Datum: centre of the face that touches the contact bars; z away from them (mm).
- Shuts three bars, two live (line and neutral) and one earth, into a five-outlet block and takes the push of a plug on them, up to 50 N.
- Block: six springy lugs, inner faces at x = ±12.7, y = -50.8, -2 and 46.8. Each has a window 4.2 wide, from z = -0.2 to 4.8. Block length 122.8.
- Bar tabs, 6.3 (along y) x 0.8, at (-8.8, 54.95), (5.2, 54.95) and (1.8, -54.95). They reach z = 10.1, and terminals need 8.5 of them free. Terminal sleeves are 9.4 wide along y.
- On one block in two, a fuse holder with a 3 mm base is fixed by two 2.9 x 9.5 tapping screws at x = ±8, y = 0.
- Flame-retardant, to 55 °C. One part for both blocks.
- 40,000 a year.

The tabs settle the plate: 10.1 less 8.5 leaves 1.6 mm. A plate that thin and 122.8 mm long needs stiffening against a 50 N push, so two ribs, 7 mm high, run along its back. They end at y = ±48, about 2 mm short of the terminal sleeves.

The ribs pass through two bosses for the fuse holder's screws. A 9.5 mm screw goes 6.5 mm below the holder's base, and the blind 2.3 mm holes are 7 mm deep, so no screw reaches the bars.

I mould it in PBT-GF30 V0 in a plain two-plate tool. Six nibs on the edges have a ramp that spreads the lugs and then drop into the windows, with 0.5 mm of overlap. They are 4.6 mm tall, so the lugs bend over a long arm.

The tab slots are 1.2 x 6.7 mm at the back and widen toward the bars, to funnel three tabs in at once.

The part in CadQuery (millimetres):

```python
"""Block cover."""

import math

import cadquery as cq

OUTLET_PITCH = 24.4
GANG = 5
OUTLET_Y = [(i - (GANG - 1) / 2) * OUTLET_PITCH for i in range(GANG)]
C13_POLES = [(-7, -2), (7, -2), (0, 2)]  # line, neutral, earth
BODY_L = 122.8
WALL = 1.6
ROOT_R = 0.4
DRAFT = 0.5
CATCH_Y = [y - 2 for y in OUTLET_Y[::2]]
LUG_X = 12.7
NIB_W = 3.8
NIB_H = 4.6
NIB = 0.5
COVER_W, RIB_T, RIB_L, BOSS_H, BOSS_D, BOSS_HOLE = 2 * LUG_X - 0.2, 1.2, 96, 7, 6, 2.3
BAR_T = 0.8
BAR_W = 4.4
LEAF_W = 8
WEB_L = 2 * OUTLET_Y[-1] + LEAF_W
TAB_W = 6.3
TAB_SLIT = 1
TAB_X, TAB_Y = (BAR_W - BAR_T) / 2, WEB_L / 2 + TAB_SLIT + TAB_W / 2
BARS = [(x, y, 1 if y < 0 else -1) for x, y in C13_POLES]  # each bar's middle, and the end at which its tab stands
BAR_TABS = [(x - end * TAB_X, y + end * TAB_Y) for x, y, end in BARS]
FUSE_X = 8

cover = cq.Workplane("XY").box(COVER_W, BODY_L, WALL, centered=(True, True, False)).edges("|Z").fillet(1)

# slots that funnel the tabs in
flare = 2 * WALL * math.tan(math.radians(15))
slots = (
    cq.Workplane("XY")
    .pushPoints(BAR_TABS)
    .rect(BAR_T + 0.4 + flare, TAB_W + 0.4 + flare)
    .extrude(WALL, taper=15)
)
cover = cover.cut(slots)

# tall nibs, so that the lugs bend over a long arm
edge, tip = COVER_W / 2, LUG_X + NIB
nibs = (
    cq.Workplane("XZ")
    .polyline([(tip - WALL, 0), (edge, 0), (tip, WALL - 0.3), (tip, NIB_H), (tip - WALL, NIB_H)])
    .close()
    .extrude(NIB_W / 2, both=True)
    .mirror("YZ", union=True)
)
for y in CATCH_Y:
    cover = cover.union(nibs.translate((0, y, 0)))

# ribs and bosses that stiffen it and carry the fuse holder
fuse_posts = cq.Workplane("XY", origin=(0, 0, WALL)).pushPoints([(-FUSE_X, 0), (FUSE_X, 0)])
ribs = fuse_posts.rect(RIB_T, RIB_L).extrude(BOSS_H, taper=DRAFT)
bosses = fuse_posts.circle(BOSS_D / 2).extrude(BOSS_H, taper=DRAFT)
boss_holes = fuse_posts.circle(BOSS_HOLE / 2).extrude(BOSS_H, taper=-DRAFT)
cover = cover.union(ribs.union(bosses).cut(boss_holes))

rib_edges = cover.edges().filter(
    lambda e: e.Length() > RIB_L / 3
    and abs(e.Center().x) < FUSE_X + RIB_T
    and abs(e.Center().z - WALL) < 0.01
)
cover = rib_edges.fillet(ROOT_R)

result = cover
```
